A vacuum chamber stands on four legs above a welded steel base, and this is the leg. We make 60 modules a year, so 240 legs.

It fills the 638 mm between the deck's top face and the underside of a 12 mm steel pad, 160 x 104 mm, that is bolted to the chamber. It joins both permanently. A 40 mm square rail runs between the two front legs, 203 mm above the deck.

The worst leg carries 3.5 kN downward. Allow 0.6 kN sideways at the top for rolling over a floor joint. The chamber must not sway visibly when the robot inside it stops.

The left front leg also holds the main switch on its outer face: two M5 screws 124 mm apart, one above the other, their middle 518 mm above the deck. We would like one leg for all four corners.

Sway matters more than strength here, which calls for a closed section. I use square tube, 80 x 80 x 5 mm, in S235, sawn to 638 mm and welded at both ends.

Taken as a free-standing cantilever, 0.6 kN at the top bends it to 0.6 kN x 638 mm / 33,000 mm³, about 12 MPa. It moves less than 0.2 mm, and the pad and chamber hold the top as well. The 3.5 kN downward adds about 2 MPa.

The 5 mm wall is useful in itself: an M5 thread gets six turns in it, so the main switch screws straight on without nuts inside a closed tube. The two threads lie 456 and 580 mm above the lower end. All four posts have them, which keeps it to one part. Flat sides also give the front rail a square face to be welded to.

CAD program (CadQuery, mm):

```python
"""Post."""

import cadquery as cq

DECK_Z = 262
POST = 80
POST_WALL = 5
PAD_T = 12
CHAMBER_LOW = 912
ISOLATOR_Z = 780
ISOLATOR_SCREWS = [(0, -62), (0, 62)]

HEIGHT = CHAMBER_LOW - PAD_T - DECK_Z
BORE = POST - 2 * POST_WALL


def tapped(plane, at, d, depth):
    """Metric coarse threads, at their major diameter."""
    return plane.pushPoints(at).circle(d / 2).extrude(depth)


bore = (
    cq.Workplane("XY")
    .rect(BORE, BORE)
    .extrude(HEIGHT)
    .edges("|Z")
    .fillet(POST_WALL)
)

post = (
    cq.Workplane("XY")
    .rect(POST, POST)
    .extrude(HEIGHT)
    .edges("|Z")
    .fillet(2 * POST_WALL)
    .cut(bore)
)

flank = cq.Workplane("YZ", origin=(-POST / 2, 0, ISOLATOR_Z - DECK_Z))
post = post.cut(tapped(flank, ISOLATOR_SCREWS, 5, POST_WALL))

result = post
```
